The front window of a sealed outdoor camera is bonded into its lid. It also needs a mechanical hold, so that warm air inside can't push the glass out if the bond ages.

- The glass is 62 mm across and 4 mm thick, flush with the lid's front face.
- Behind it the lid's opening is 52 mm. The new part must not narrow the view.
- The lid is 110 mm square, with four M3 threads, 7 mm deep, on a 74 mm circle.
- Four countersunk screw heads lie flush in the lid on a 104 mm circle, 9 mm across. They must stay reachable.
- Inside pressure: up to 20 kPa.
- Rain, foam and hose spray.
- 60 a year.

A ring screwed over the edge of the glass holds it on all sides. The push is 0.02 MPa × 3,019 mm² = 60 N, or 15 N a screw, so the screws' heads decide the size rather than strength.

I turn it from 6061, 4 mm thick and 86 mm outside, clear of the lid's own screws. The 56 mm bore laps the glass by 3 mm all round and is still wider than the 52 mm opening. From 1 mm up it flares to 62 mm, which keeps the edge out of a wide view.

Four M3 countersinks lie midway between the flare and the rim, with at least 2 mm of metal on either side. The heads end flush, so nothing catches.

CAD program (CadQuery, mm):

```python
"""Lens bezel."""

import cadquery as cq

CLEAR = {3: 3.4, 4: 4.5, 5: 5.5, 6: 6.6, 8: 9, 10: 11, 12: 13.5, 16: 17.5}  # ISO 273 medium
SUNK = 2.24


def make_lens_bezel():
    edge = 0.5
    section = [
        (56 / 2 + edge, 0),
        (86 / 2 - edge, 0),
        (86 / 2, edge),
        (86 / 2, 4 - edge),
        (86 / 2 - edge, 4),
        (62 / 2, 4),
        (56 / 2, 1),
        (56 / 2, edge),
    ]
    return (
        cq.Workplane("XZ")
        .polyline(section)
        .close()
        .revolve(360, (0, 0, 0), (0, 1, 0))
        .faces(">Z")
        .workplane(origin=(0, 0, 4))
        .polarArray(74 / 2, 0, 360, 4)
        .cskHole(CLEAR[3], round(SUNK * 3 + 0.1, 1), 90)
    )


result = make_lens_bezel()
```
